A folding table swings on two M6 screws, each fixed through a 25 mm round upright of a chair. On each screw a steel strap, 2 mm thick with a 9.3 mm hole, must turn freely through 85 degrees, although the screw's nut is tightened hard. Measured from the upright's surface along the screw, the strap lies from 16 to 18 mm; beyond it come a 12 mm washer and the nut. The part asked for holds the strap at that distance and gives it something to turn on. The strap bears on it with up to 127 N. There is rain and sand, and nobody will oil it. The yearly number is 120,000.

The nut must clamp something other than the strap. So the part is a spacer with a collar that passes through the strap's hole: the washer lands on the collar's end and the strap stays free, as long as the collar bears the nut's grip.

The body is 15.5 mm long and the collar 3 mm, which leaves the 2 mm strap 0.5 mm of play at each face. The collar is 9 mm across in the 9.3 mm hole. At 127 N it bears 127 / (9 x 2) = 7 MPa, which suits PA6, and nylon runs dry against coated steel.

It is injection moulded. The body is 12 mm across at the upright and narrows by 1 degree a side to 11.5 mm at the shoulder, still 1.1 mm wider all round than the strap's hole. The bore is 6.2 mm for the M6 screw and opens to 6.5 mm at the upright for draft.

The collar does not stand a nut that is tightened hard. At 5 N·m an M6 screw pulls with about 5 / (0.2 x 0.006) = 4,200 N, which is 125 MPa on the 33 mm² of the collar's end, while PA6 yields at about 80 MPa dry and 45 MPa moist: the collar is crushed and the strap can be pinched. Nor does the upright stand it. That is a tube of aluminium 6061-T6, at the front with a wall of only 1.2 mm, and it yields across at about 276 x 1.2² / 11.9 = 33 N per mm of its length: 4,200 N would need some 126 mm of it. A steel sleeve in the spacer would only pass the grip on to the tube.

So hard tightening stays ruled out, and what keeps collar and tube whole is a low torque: 1 N·m beyond the drag of the nut's nylon insert, set on the driver. The screw then pulls with about 830 N, which is 25 MPa on the collar's end and needs some 25 mm of the tube. From the spacer's 12 mm foot the load spreads, at about 45 degrees, over 12 + 2 x 12.5 = 37 mm by the tube's sides. At a friction of 0.2 this holds the spacer with 830 x 0.2 x 3.8 = 630 N·mm, against 127 x 0.3 x 4.5 = 170 N·mm from the turning strap, and the insert keeps the nut in place when the nylon settles. The model below states this torque.

The brief's hard tightening is not met by this, and no spacer that only stands beside the upright can meet it. The grip would have to bypass the upright's wall, in a steel tube of 9 x 1.4 mm that runs 25 + 18.5 = 43.5 mm from the screw's head to the washer. That takes 9.3 mm holes in the uprights instead of 6.3 mm, which weakens them, and the strap would turn on steel instead of nylon. The lead engineer has to choose between the low torque and that tube; the part is drawn for the low torque.

The part in CadQuery (millimetres):

```python
"""Hinge spacer. The hinge screw clamps it fast, and the strap turns on its collar.

Tighten the nut to 1 Nm beyond the drag of its insert: a hard-tightened one crushes collar and upright.
"""

import cadquery as cq

RIVET = 6
PLAY = 0.2
BUSH_D, HINGE_PLAY = 9, 0.5  # the collar that a hinge strap turns on, and the play at each of its faces
PLATE = 2
HINGE_SPACER = 16
SPACER_D = 12


def make_spacer(length, d, pin):
    bore = pin + PLAY
    return (
        cq.Workplane("XY")
        .circle(d / 2)
        .extrude(length, taper=1)
        .cut(cq.Workplane(obj=cq.Solid.makeCone(bore / 2 + length / 100, bore / 2, length)))
    )


collar = (
    cq.Workplane("XY")
    .workplane(offset=HINGE_SPACER - HINGE_PLAY)
    .circle(BUSH_D / 2)
    .circle((RIVET + PLAY) / 2)
    .extrude(PLATE + 2 * HINGE_PLAY)
)

result = make_spacer(HINGE_SPACER - HINGE_PLAY, SPACER_D, RIVET).union(collar)
```
